- Keeps water dripping from above, and dirt thrown by tyres, off a motor control board in a warehouse vehicle.
- Board: 70 x 100 mm, 1.6 mm thick, lying flat. Datum: the centre of its top face, x across, y along.
- Two posts stand on it at (-30, -45) and (30, 45), 30 mm high, with M3 threads in their tops.
- Five leads are already plugged in when the lid goes on, and rise straight up:
  - 6 mm thick at (-15, 43) and (10.5, 41)
  - 4 mm thick at (-14.5, -44) and (9.5, -44)
  - 3 mm thick at (25, -34), on one board in four
- The board carries 48 V and up to 30 A.
- No load beyond handling. 80,000 a year.

The leads are in place first, so plain holes won't do. Each lead gets a slot that runs out through the nearer end wall, so the lid can go on over them. The slots are 2 to 3 mm wider than their leads.

Open slots would let water on the roof run in. A collar 2 mm high round each one leads it past.

Drops that fall straight into a bare slot would still get in. Round the leads about 330 mm² would lie open, a twentieth of the board, and in the end walls the slots are 9 to 13 mm wide at the foot. So a soft grommet of flame-retardant rubber closes each slot, from the roof down to the wall's foot. It is a part of its own, asked of the rubber moulder. A groove grips the slot's edges (3.5 mm thick at the collar, 1.5 mm in the wall). The hole is 0.5 mm smaller than the lead, and a slit runs from it to the foot. On the three boards in four without the 3 mm lead, that slot gets a grommet with no hole or slit.

The grommets' lips are 1 mm thick, because a rib of the vehicle's casting stands only 1.9 mm from the end of one lid. Inside, the lips stop just above the board, whose edge has no room for them. The grommets go into the lid first. Held above the board, the lid takes each lead sideways through its slit, then slides down.

At 80,000 a year a mould pays, and next to 30 A the plastic must be flame retardant: PC-ABS V0. Walls and roof are 1.5 mm thick. The walls reach down to the board's underside with about 0.5 mm of play, so splashes from the side meet wall or grommet and not the board's edge. They taper 1° for release. The slots' sides lean 3°, because there the two halves of the tool shut on each other. Two 3.4 mm holes take M3 screws into the posts.

The part in FreeCAD (millimetres):

```python
"""Board lid. It keeps drips and tyre dirt off a servo board; collars lead water past the slots. z = 0 is the board's top"""

import FreeCAD as App
import Part
from FreeCAD import Vector
from math import radians, tan


def slope(angle):
    return tan(radians(angle))


SIDES = -1, 1
LEAST_SHUT_OFF = 3  # degrees: the lean of the slots' sides, where the tool's halves shut on each other
BOARD_T = 1.6
BOARD_EDGE = 5
SERVO_BOARD = (70, 100)
BRIDGE_AT = (10.5, 20)
SERVO_PLUGS = {"power": (-15, 43), "motor": (BRIDGE_AT[0], 41), "bus": (-14.5, -44), "feedback": (9.5, -44), "switch": (25, -34)}
LID_POST, LID_WALL, LID_PLAY, LID_COLLAR, LID_FILLET = 30, 1.5, 0.5, 2, 0.8
LID_SLOTS = {"power": 9, "motor": 9, "bus": 6, "feedback": 6, "switch": 5}  # a rubber grommet, a part of its own, closes each slot
CLEAR = {3: 3.4, 4: 4.5, 5: 5.5, 6: 6.6, 8: 9, 12: 13.5}


def board_holes(size, at=(0, 0)):
    return [(at[0] + a * (size[0] / 2 - BOARD_EDGE), at[1] + b * (size[1] / 2 - BOARD_EDGE)) for a in SIDES for b in SIDES]


def wedge(bounds, bottom, top, u_insets, v_insets):
    """A block between two levels; each pair of insets holds the one at the bottom and the one at the top."""
    u0, u1, v0, v1 = bounds
    (ua, ub), (va, vb) = u_insets, v_insets
    block = Part.makeWedge(u0 + ua, bottom, va - v1, vb - v1, u0 + ub, u1 - ua, top, -v0 - va, -v0 - vb, u1 - ub)
    return block.rotated(Vector(0, 0, 0), Vector(1, 0, 0), 90)  # makeWedge rises along y


def centred(size, at=(0, 0)):
    return at[0] - size[0] / 2, at[0] + size[0] / 2, at[1] - size[1] / 2, at[1] + size[1] / 2


def pad(bounds, start, end, draft, inset=0, radius=0):
    """A rectangle extruded along z; it narrows from start to end by the draft."""
    (bottom, low), (top, high) = sorted([(start, inset), (end, inset + abs(end - start) * slope(draft))])
    if not radius:
        return wedge(bounds, bottom, top, (low, high), (low, high))
    # two crossing blocks, with a quarter of a cone in each corner
    along = wedge(bounds, bottom, top, (radius, radius), (low, high))
    across = wedge(bounds, bottom, top, (low, high), (radius, radius))
    u0, u1, v0, v1 = bounds
    corners = []
    for u, v, angle in [(u1 - radius, v1 - radius, 0), (u0 + radius, v1 - radius, 90),
                        (u0 + radius, v0 + radius, 180), (u1 - radius, v0 + radius, 270)]:
        centre = Vector(u, v, bottom)
        cone = Part.makeCone(radius - low, radius - high, top - bottom, centre, Vector(0, 0, 1), 90)
        corners.append(cone.rotated(centre, Vector(0, 0, 1), angle))
    return along.multiFuse([across, *corners]).removeSplitter()


def lid_body(top, grow=0):
    body = pad(centred(SERVO_BOARD), -BOARD_T, top, 1, -LID_PLAY - grow)
    return body.makeFillet(LID_FILLET + grow, [e for e in body.Edges if e.CenterOfMass.z > 0])


def lid_slots(start=-BOARD_T, grow=0):
    """Each lead rises through a slot that is open to the lid's end."""
    slots = []
    for name, width in LID_SLOTS.items():
        x, y = SERVO_PLUGS[name]
        way = 1 if y > 0 else -1
        v0, v1 = sorted([y - way * width / 2, way * (SERVO_BOARD[1] / 2 + 6)])
        slots.append((x - width / 2, x + width / 2, v0, v1))
    return [pad(slot, LID_POST + LID_WALL + LID_COLLAR, start, -LEAST_SHUT_OFF, -grow, 2) for slot in slots]


lid = lid_body(LID_POST + LID_WALL, LID_WALL).multiFuse(lid_slots(LID_POST - LID_WALL, LID_WALL)).removeSplitter()
lid = lid.common(lid_body(2 * LID_POST, LID_WALL)).removeSplitter()
for tool in [lid_body(LID_POST), *lid_slots()]:
    lid = lid.cut(tool)
for x, y in board_holes(SERVO_BOARD)[::3]:
    lid = lid.cut(Part.makeCylinder(CLEAR[3] / 2, 2 * LID_POST, Vector(x, y, 0)))

result = lid.removeSplitter()
Part.show(result)
```
